This is the lowest member of a frame that carries a tape deck on slides. It ties the deck's lower right corner to an upright at the back, and helps to carry a power supply tray.

Lengths are from the rail's front end, heights from its centre line. In front it meets a steel plate, 26 wide and 96 high, whose bolt heads, 10 across, sit 38 above and below the centre line. Its rear end meets the flat front of a 20 mm wide upright at 548. The tray's floor lies at height 25, with 5.5 mm holes over the rail at 278 and 498.

With the frame drawn out, take 130 N down at the front end and 25 N at each tray hole, all held by the upright alone. The front may sag 1 mm. Cabinet posts pass 25 mm outboard of the centre line. 400 a year.

Treated as a cantilever from the upright, the rail sees 130 × 548 + 25 × 270 + 25 × 50 = 79,000 N·mm. A 20 × 50 × 2 steel tube on edge has a modulus of about 2,980 mm³ with its rounded corners, so the stress is 27 MPa. The 130 N sags its front end by 0.5 mm. Stiffness is what it needs, and stock S235 tube gives it cheaply and welds well.

The 50 height puts the top wall exactly at the tray's floor and passes between the bolt heads, which begin 33 from the centre line. The 20 width matches the upright, so the rear joint is a plain butt weld, and leaves 15 to the posts.

It is sawn square to 548. Two 3.8 mm holes in the top wall take 4.8 mm thread-forming screws through the tray, since no nut could be held inside the tube. It is welded into the frame, then powder coated.

The model, in FreeCAD:

```python
"""Bottom rail. Its front end is at y = 2, so each y is 2 more than the length from that end.

z = 0 is the rail's centre line; LOW_RAIL_Z and TRAY_Z are heights above the ground.
"""

import FreeCAD as App
import Part
from FreeCAD import Vector

TUBE = (20, 50, 2, 3)
CARRIER_END = 600
LOW_RAIL_Z = 1148
TRAY_Z = 1173
PILOT = {2.9: 2.3, 3.5: 2.7, 4.8: 3.8}
TRAY_SCREWS = [(0, y) for y in (280, 500)]


def bar(w, h, corner):
    box = Part.makeBox(w, end - start, h, Vector(-w / 2, start, -h / 2))
    edges = [e for e in box.Edges if abs(e.tangentAt(e.FirstParameter).y) > 0.9]
    return box.makeFillet(corner, edges)


start = 2
end = CARRIER_END - TUBE[1]

w, h, wall, corner = TUBE
part = bar(w, h, corner).cut(bar(w - 2 * wall, h - 2 * wall, corner - wall))

depth = 6
holes = [
    Part.makeCylinder(PILOT[4.8] / 2, depth, Vector(x, y, TRAY_Z + 2 - LOW_RAIL_Z - depth))
    for x, y in TRAY_SCREWS
]

result = part.cut(holes)
Part.show(result)
```
